What holds the window in an instrument's front cover? That is this part: 3,000 a year, fitted once and rarely removed.

Heights are from the cover's shoulder, outward. The cover has an internal M64 x 1 thread from 5.5 to 15. The glass, 60 mm across, has its back at 14.5, and a rubber cushion that must end up 0.8 thick lies against it. In front of the glass an O-ring 52 x 2 has to be kept squeezed by 0.4 mm. The opening in the cover is 47 mm and should not be narrowed.

Behind, screw heads on the display reach up to height 6, at 23.7 to 29.3 from the axis, and the ring must clear them. It has to be tightened from behind, from inside the cover. The cover is aluminium; air is dry, at up to 70 °C.

The ring works between heights 6 and 13.7. At 6.5 thick it ends at 7.2, which leaves 1.2 mm over the screw heads and gives about five full threads of M64 x 1 after the 0.6 mm chamfers.

I turn it from 6061-T6 tube: little waste, and it expands with the aluminium cover. A little grease keeps the two aluminium threads from seizing.

The 51 mm bore stays 2 mm outside the window's edge all round. There is no room for a hexagon or a flange, so two 2.5 mm holes on a 57 mm circle take a pin spanner. They run right through, about midway between bore and thread, with some 1.7 mm of metal on either side.

CAD program (CadQuery, mm):

```python
"""Retaining ring. z runs outward from its back face, which sits at height 7.2 from the cover's shoulder."""

import cadquery as cq

RETAINER_THREAD = 64
RETAINER_BORE = 51
RETAINER_T = 6.5
SPANNER_HOLES = 57
SPANNER_D = 2.5


ring = (
    cq.Workplane("XY")
    .circle(RETAINER_THREAD / 2)
    .extrude(RETAINER_T)
    .edges("%CIRCLE")
    .chamfer(0.6)
    .faces(">Z")
    .workplane(origin=(0, 0, 0))
    .hole(RETAINER_BORE)
    .faces(">Z")
    .workplane(origin=(0, 0, 0))
    .polarArray(SPANNER_HOLES / 2, 0, 360, 2)
    .hole(SPANNER_D)
)

result = ring
```
